An M8 inductive switch, 8 mm across, has to stand upright beside the end face of a gripper's body, its axis 5.5 mm from that face and on its centreline, and stay at whatever height the fitter sets. The face offers three M3 threads: two on one side, 6.4 mm from the centreline and 3.7 mm above and below a common level, and one on the other side, 6.4 mm out on that level. The switch's sensing end goes up into an 8.2 mm hole in the body's overhang, which starts 8.2 mm above the level and reaches 16.5 mm out from the face. Nothing may stick out beyond the overhang; there is coolant mist, up to 90 °C, and 3,000 are needed a year.

The switch has to slide for setting and then hold, so the bracket is a slit clamp. The pair of screws fixes one side to the body. The single screw on the other side pulls a 1 mm slit together and closes the 8 mm bore on the switch.

I mould it in PA6-GF30, which is springy enough to close. A steel clamp would not disturb the switch either, as it would grip the barrel about 8 mm below the sensing face. The block is 16 x 20.2 x 11.5 mm, so it fits under the overhang with 0.2 mm to spare. The screw heads sink into 6 mm counterbores 3.1 mm deep.

The outside has 0.6 degrees of draft toward the front. The screw holes lie in the direction the mould opens, and one slide forms both bore and slit. The thread spacing leaves only about 0.5 mm of plastic between the counterbores and the bore, so the clamp screw is tightened gently.

The part in build123d (millimetres):

```python
"""Sensor bracket. Slit clamp for an M8 inductive switch: two screws fix it, a third closes it on the switch."""

import math
from build123d import *

BODY_L = 63
LEAD_IN = 0.3
DRILL_POINT = 140
SENSOR_X = 37
SENSOR_D = 8
BRACKET_T = 11.5
BRACKET_W = 20.2
BRACKET_H = 16
BRACKET_R = 0.8
BRACKET_SCREW_Y, BRACKET_PITCH, BRACKET_HOLE, BRACKET_BORE, BRACKET_BORE_DEPTH = 6.4, 7.4, 3.3, 6, 3.1  # for ISO 4762 M3
SLIT_W, DRAFT = 1, 0.6
BRACKET_SCREWS = [(BRACKET_SCREW_Y, side * BRACKET_PITCH / 2) for side in (-1, 1)]


def hole(*steps, mouth=LEAD_IN, point=False):
    """The room of a hole that runs down from z = 0: a (diameter, depth) for each step."""
    radius = steps[0][0] / 2
    outline, z = [(0, 0), (radius + mouth, 0)], -mouth
    for d, depth in steps:
        outline += [(d / 2, z), (d / 2, -depth)]
        z = -depth
    outline.append((0, z - point * steps[-1][0] / 2 / math.tan(math.radians(DRILL_POINT / 2))))
    with BuildPart() as room:
        with BuildSketch(Plane.XZ):
            Polygon(*dict.fromkeys(outline), align=None)
        revolve(axis=Axis.Z)
    return room.part


def cut(room, *places):
    """Takes a hole out of the part at each place."""
    with Locations(*places):
        add(room, mode=Mode.SUBTRACT)


def bracket_block():
    """The bracket's drafted outside; its back is z = 0 and its bore runs along X."""
    with BuildPart() as block:
        with BuildSketch():
            RectangleRounded(BRACKET_H, BRACKET_W, BRACKET_R)
        extrude(amount=BRACKET_T, taper=DRAFT)
    return block.part


def bracket_bore():
    """The room of the switch's bore and of the slit that lets it close."""
    with BuildPart() as room:
        with BuildSketch(Plane.YZ):
            with Locations((0, SENSOR_X - BODY_L / 2)):
                Circle(SENSOR_D / 2)
                Rectangle(BRACKET_W / 2, SLIT_W, align=(Align.MAX, Align.CENTER))
        extrude(amount=BRACKET_H / 2, both=True)
    return room.part


with BuildPart() as bracket:
    add(bracket_block())
    add(bracket_bore(), mode=Mode.SUBTRACT)
    screw_hole = hole((BRACKET_BORE, BRACKET_BORE_DEPTH), (BRACKET_HOLE, BRACKET_T), mouth=0)
    cut(screw_hole, (0, -BRACKET_SCREW_Y, BRACKET_T), *[(w, v, BRACKET_T) for v, w in BRACKET_SCREWS])

result = bracket.part
```
